On top of a servo motor's grooved body sits a power connector with a wider foot than the body's flat band. This piece joins the two. Datum: centre of its underside, x across, y toward the shaft end.

- Body below: flat only for 57 mm across, grooved beyond. Four M4 threads at x ±23.5, y ±14. A flat gasket seals the joint.
- Inside the joint: a lead opening 28 across by 20 along, centred at y −8.5, and an earth screw at y 15.5 on an 11 mm spot face. Both stay reachable from above.
- Connector housing above: 68 mm square foot with a flat gasket. Four M4 screws on a 58 square reach 7.5 mm in. No screw head may stand in its way.
- Cable pull and knocks; coolant mist.

The housing's screws at ±29 would land in the body's grooves, which begin at ±28.5. A separate plate solves this: it screws down inside the flat band and offers new threads further out.

It is a solid block 10 mm thick, so it is poured in a gravity die in A356 and faced on both sides. The 10 mm takes the whole 7.5 mm of the housing's screws. The plate's own screws sit in 9 mm sinks, 5 deep; a 4 mm head on a 0.5 mm serrated washer stays 0.5 below the face. 5 mm of metal remains under them.

The window is 32 x 42. It clears the lead opening by 2 mm at each side and just reaches the far edge of the earth screw's spot face. Its walls open upward by 2° to release the core. The outside is 70 mm square at the bottom, with 1.5° of draft.

CAD program (build123d, mm):

```python
"""Connector base."""

from build123d import *

CLEAR = {2.5: 2.7, 3: 3.4, 4: 4.5, 5: 5.5, 6: 6.6, 10: 11}
CAST_DRAFT = 1.5
BASE_W = 70
BASE_T = 10
BASE_CORNER = 1.5
BASE_WINDOW_W, BASE_WINDOW_L, BASE_WINDOW_R = 32, 42, 5
BASE_SCREWS = (47, 28)
BASE_SCREW = 4
BASE_SINK_D = 9
BASE_SINK_DEEP = 5
FOOT_SCREWS = 58
FOOT_SCREW = 4


def corners(width, length):
    return [(x * width / 2, y * length / 2) for x, y in ((1, 1), (-1, 1), (-1, -1), (1, -1))]


BASE_HOLES, FOOT_HOLES = corners(*BASE_SCREWS), corners(FOOT_SCREWS, FOOT_SCREWS)


def base_casting(stock=0):
    """The connector base as it leaves the die, with stock on both faces."""
    with BuildPart() as casting:
        with BuildSketch(Plane.XY.offset(-stock)):
            RectangleRounded(BASE_W, BASE_W, BASE_CORNER)
        extrude(amount=BASE_T + 2 * stock, taper=CAST_DRAFT)
        with BuildSketch(Plane.XY.offset(-stock)):
            RectangleRounded(BASE_WINDOW_W, BASE_WINDOW_L, BASE_WINDOW_R)
        extrude(amount=BASE_T + 2 * stock, taper=-2, mode=Mode.SUBTRACT)
    return casting.part


with BuildPart() as base:
    add(base_casting())
    with Locations(*[(x, y, BASE_T) for x, y in BASE_HOLES]):
        CounterBoreHole(CLEAR[BASE_SCREW] / 2, BASE_SINK_D / 2, BASE_SINK_DEEP)
    with Locations(*FOOT_HOLES):
        Hole(FOOT_SCREW / 2)

result = base.part
```
